A geared motor turns a robot's base through a 10 mm wide AT3 toothed belt at 3:1. The large pulley has 84 teeth. This is the small one.

Heights are from the deck below the motor. The motor's face is at 29 mm and its shaft points down to 4 mm: diameter 10, with a round-ended 3 mm key standing 1.2 mm proud, from 5.5 to 23.5 mm. The belt runs from 3.5 to 13.5 mm. Two finished side discs keep it on: bore 20, outside 30, 1.2 mm thick. The chamber round the shaft has a radius of 17 mm and is 21 mm high, with a 26 mm opening above it toward the motor.

Peak torque is 4.7 N·m in both directions, at up to 15 rpm, and the base must not rock on reversal. It's a clean room. For teeth, the shop has module gear hobs only.

84 teeth at 3:1 fix this pulley at 28 teeth, 26.3 mm over the tips. At 4.7 N·m the belt pulls with about 350 N (4.7 / 0.0134). That's light enough for 6061, turned from bar.

A module 0.9 gear hob, stepped round, cuts grooves 1 mm deep and 2.05 mm wide at half depth. The lathe then tops the teeth.

The toothed part is 11 mm wide, 1 mm more than the belt. At either end a 20.05 mm seat takes a side disc as a press fit. The discs have to be separate, because the hob must run out past the teeth.

A plain hub continues toward the motor, to 18 mm from the start of the teeth. It has an M4 set screw 15 mm up, clear of belt and disc. The screw presses on the key and keeps the pulley in its place, but it can't take out the rocking alone: at about 1.9 kN its friction holds some 3 N·m (1900 × 0.15 × (0.0062 + 0.005)), less than the peak. The key's flanks must do that, so the keyway has to be broached to P9 and the key fitted to it without side play. The broached keyway is 3 mm wide and 1.4 mm deep; the key's flank sees about 50 MPa.

The part in build123d (millimetres):

```python
"""Motor pulley. z = 0 is the start of the teeth, 3 mm above the deck; +Z points to the motor."""

from math import acos, cos, degrees, hypot, pi, radians, sin, tan
from typing import NamedTuple
from build123d import *

def polar(radius, angle):
    return radius * cos(radians(angle)), radius * sin(radians(angle))


LEAD = 0.5  # how far each seat runs past its disc, and the length of the taper that leads the upper disc on
NIP = 0.1  # where two pieces only just clear
PITCH = {2: 0.4, 3: 0.5, 4: 0.7, 5: 0.8, 6: 0.75, 8: 1.25, 12: 1, 25: 1}  # ISO metric; M6, M12 and M25 are fine threads
UP = (0, 0, 1)
BELT_PITCH = 3
BELT_W = 10
CORD_OFF = 0.2  # AT3
GROOVE_DEEP, GROOVE_W = 1, 2.05  # AT3 groove, and its width at half depth: the belt's teeth, 1.1 high, seat on its floor between flanks of 25 degrees
HOB_MODULE, HOB_ANGLE = 0.9, 20  # this hob, stepped round to that width, cuts the flanks within 0.05; the teeth are then topped on the lathe
MOTOR_TEETH = 28
KEY_W = 3
KEYWAY_DEPTH = 1.4


def tip_r(teeth):
    return BELT_PITCH * teeth / 2 / pi - CORD_OFF


def half_groove(teeth, r):
    """Half the angle that a groove takes at this radius, in radians."""
    base_r, middle = HOB_MODULE * teeth / 2 * cos(radians(HOB_ANGLE)), tip_r(teeth) - GROOVE_DEEP / 2
    here, there = (tan(acos(base_r / v)) - acos(base_r / v) for v in (r, middle))
    return GROOVE_W / 2 / middle + here - there


TURN_SHAFT_D = 10
MOTOR_PULLEY_W = BELT_W + 1
MOTOR_HUB_D = 20
MOTOR_PULLEY_H = 18
GRUB_Z = 15
FLANGE_T = 1.2
PRESS = 0.05


class Holes(NamedTuple):
    """Holes of one size. kind: drilled, reamed or tapped; depth: of the full size; seat: (d, depth) of a counterbore, (d,) of a countersink."""
    name: str
    kind: str
    d: float
    at: list
    into: tuple
    depth: float
    through: bool = False
    seat: tuple = ()

    @property
    def drill_d(self):
        return {"drilled": self.d, "reamed": round(self.d - 0.2, 1)}.get(self.kind) or round(self.d - PITCH[self.d] + 0.01, 1)

    @property
    def drill_depth(self):
        return self.depth + (0 if self.through else 3 * PITCH[self.d] + 0.5 if self.kind == "tapped" else 1.5 * (self.kind == "reamed"))


MOTOR_PULLEY_HOLES = [Holes("set screw", "tapped", 4, [(MOTOR_HUB_D / 2, 0, GRUB_Z)], (-1, 0, 0), (MOTOR_HUB_D - TURN_SHAFT_D) / 2, True)]


def drill(patterns):
    """Cuts hole patterns in the part that is being built."""
    for h in patterns:
        r, tip = h.drill_d / 2, h.drill_d / 2 / tan(radians(59))
        mouth = {0: lambda: [(h.d / 2, 0)],
                 1: lambda: [(h.seat[0] / 2, 0), (h.d / 2, (h.seat[0] - h.d) / 2)],
                 2: lambda: [(h.seat[0] / 2, 0), (h.seat[0] / 2, h.seat[1]), (h.d / 2, h.seat[1])]}[len(h.seat)]()
        floor = [(0, h.depth)] if h.through else [(r, h.depth), (r, h.drill_depth), (0, h.drill_depth + tip)]
        with BuildPart(mode=Mode.PRIVATE) as hole:
            revolve(section([(0, 0), *mouth, (h.d / 2, h.depth), *floor]), Axis.Z)
        with Locations(*(Plane(p, z_dir=h.into) for p in h.at)):
            add(hole.part, mode=Mode.SUBTRACT)


def chamfered(points):
    """Corners (r, z), or (r, z, chamfer), as a plain list of points."""
    plain = []
    for before, p, after in zip(points[-1:] + points[:-1], points, points[1:] + points[:1]):
        for other in (before, after) if len(p) > 2 else (None,):
            share = p[2] / hypot(other[0] - p[0], other[1] - p[1]) if other else 0
            plain.append((p[0] + share * (other[0] - p[0]), p[1] + share * (other[1] - p[1])) if other else p)
    return [p for p, q in zip(plain, plain[1:] + plain[:1]) if hypot(p[0] - q[0], p[1] - q[1]) > 1e-6]


def section(points):
    """Half a section through a round piece."""
    with BuildSketch(Plane.XZ, mode=Mode.PRIVATE) as half:
        Polygon(*chamfered(points), align=None)
    return half.sketch


def outline(points):
    """A plan through corners (x, y), or (x, y, radius)."""
    if sum(p[0] * q[1] - p[1] * q[0] for p, q in zip(points, points[1:] + points[:1])) < 0:
        points = points[::-1]
    with BuildSketch(mode=Mode.PRIVATE) as plan:
        Polygon(*(p[:2] for p in points), align=None)
        for x, y, radius in (p for p in points if len(p) > 2):
            fillet(plan.vertices().sort_by_distance((x, y, 0))[0], radius)
    return plan.sketch


def raise_from(z, plan, height, mode=Mode.ADD):
    extrude(Pos(0, 0, z) * plan, height, dir=UP, mode=mode)


def pocket(z, plan, height):
    raise_from(z, plan, height, Mode.SUBTRACT)


def tooth_grooves(teeth):
    """The hobbed grooves of a pulley."""
    def edge(r, side):
        return polar(r, side * degrees(half_groove(teeth, r)))

    radii = (tip_r(teeth) - GROOVE_DEEP, tip_r(teeth) - GROOVE_DEEP / 2, tip_r(teeth) + NIP / 2)
    with BuildSketch(mode=Mode.PRIVATE) as groove:
        with BuildLine():
            left, right = (ThreePointArc(*(edge(r, side) for r in radii)) for side in (1, -1))
            ThreePointArc(left @ 0, (radii[0], 0), right @ 0)
            Polyline(left @ 1, (tip_r(teeth) + 1, 0), right @ 1)
        make_face()
    with BuildSketch(mode=Mode.PRIVATE) as grooves:
        with PolarLocations(0, teeth):
            add(groove.sketch)
    return grooves.sketch


def keyway(bore_d, width, depth):
    return outline([(0, -width / 2), (bore_d / 2 + depth, -width / 2), (bore_d / 2 + depth, width / 2), (0, width / 2)])


def motor_pulley_section():
    bore_r, seat_r, r = TURN_SHAFT_D / 2, (MOTOR_HUB_D + PRESS) / 2, tip_r(MOTOR_TEETH)
    return [(bore_r, -FLANGE_T - LEAD, 0.3), (seat_r, -FLANGE_T - LEAD, 0.3), (seat_r, 0), (r, 0), (r, MOTOR_PULLEY_W), (seat_r, MOTOR_PULLEY_W),
            (seat_r, MOTOR_PULLEY_W + FLANGE_T + LEAD), (seat_r - NIP, MOTOR_PULLEY_W + FLANGE_T + 2 * LEAD), (seat_r - NIP, MOTOR_PULLEY_H, 0.3), (bore_r, MOTOR_PULLEY_H, 0.3)]


with BuildPart() as pulley:
    revolve(section(motor_pulley_section()), Axis.Z)
    pocket(0, tooth_grooves(MOTOR_TEETH), MOTOR_PULLEY_W)
    pocket(-2 * FLANGE_T, keyway(TURN_SHAFT_D, KEY_W, KEYWAY_DEPTH), MOTOR_PULLEY_H + 2 * FLANGE_T)
    drill(MOTOR_PULLEY_HOLES)

result = pulley.part
```
